This pin links a push rod to a pair of lever plates inside a pallet truck's fork.

- Plates: each 15 mm thick, inner faces 95 mm apart, with reamed 20 mm holes. An M6 set screw in each plate's edge can press on the pin.
- Rod eye: 93 mm long, centred between the plates. It turns on the pin in two lined bushes of 20 mm bore, each 20 mm long and flush with the eye's end.
- Thrust: 33 kN with the load centred, 55 kN at worst.
- Motion: up to 58 degrees to and fro with each lift, for 400,000 lifts.
- Room: the fork's side bars stand 130 mm apart, and the plates swing between them.
- Supply: four per truck, 1,200 a year.

Bending decides the steel. Half of the 55 kN acts at each end, 18.5 mm from the middle of a plate to the middle of its bush: 27,500 × 18.5 / 781 = 650 MPa. Structural steel would stay bent. The pin is 42CrMo4, hardened and tempered to 38 HRC, which is about 1,200 MPa in tension.

With 130 mm between the bars there is little room for heads or clips. The pin is 125 long, flush with the plates' outer faces, and the set screws hold it. That leaves 2.5 mm a side.

The shape is a plain cylinder with 1 mm chamfers. It is sawn from bar, chamfered, heat treated and then ground centreless to 19.96 mm, for a smooth running fit in the bushes. With no groove or cross hole, nothing raises the stress where bending is highest. Blackening gives light rust protection without upsetting the fit.

CAD program (build123d, mm):

```python
"""Rod pin."""

from build123d import *

PIN_D = 20
PIN_PLAY = 0.04
LEVER_T = 15
LEVER_IN = 47.5
LEVER_OUT = LEVER_IN + LEVER_T


def outline(corners, mode=Mode.ADD):
    """A polygon in the open sketch; a corner's third number is its radius."""
    ring = [c[:2] for c in corners]
    clockwise = sum(a[0] * b[1] - b[0] * a[1] for a, b in zip(ring, ring[1:] + ring[:1])) < 0
    face = Face(Wire.make_polygon(ring[::-1] if clockwise else ring))
    for x, y, radius in (c for c in corners if len(c) == 3):
        face = face.fillet_2d(radius, [face.vertices().sort_by_distance((x, y, 0))[0]])
    add(face, mode=mode)


def turned(profile, mode=Mode.ADD, plane=Plane.XY):
    """A body of revolution about the plane's normal, from corners (diameter, height)."""
    with BuildSketch(Plane(plane.origin, plane.x_dir, -plane.y_dir)) as half:
        outline([(d / 2, *rest) for d, *rest in profile])
    revolve(half.sketch, Axis(plane.origin, plane.z_dir), mode=mode)


def plain_pin(d, length):
    turned([(0, -length / 2), (d - 2, -length / 2), (d, 1 - length / 2), (d, length / 2 - 1), (d - 2, length / 2), (0, length / 2)])


with BuildPart() as pin:  # ends flush, to pass between the side bars
    plain_pin(PIN_D - PIN_PLAY, 2 * LEVER_OUT)

result = pin.part
```
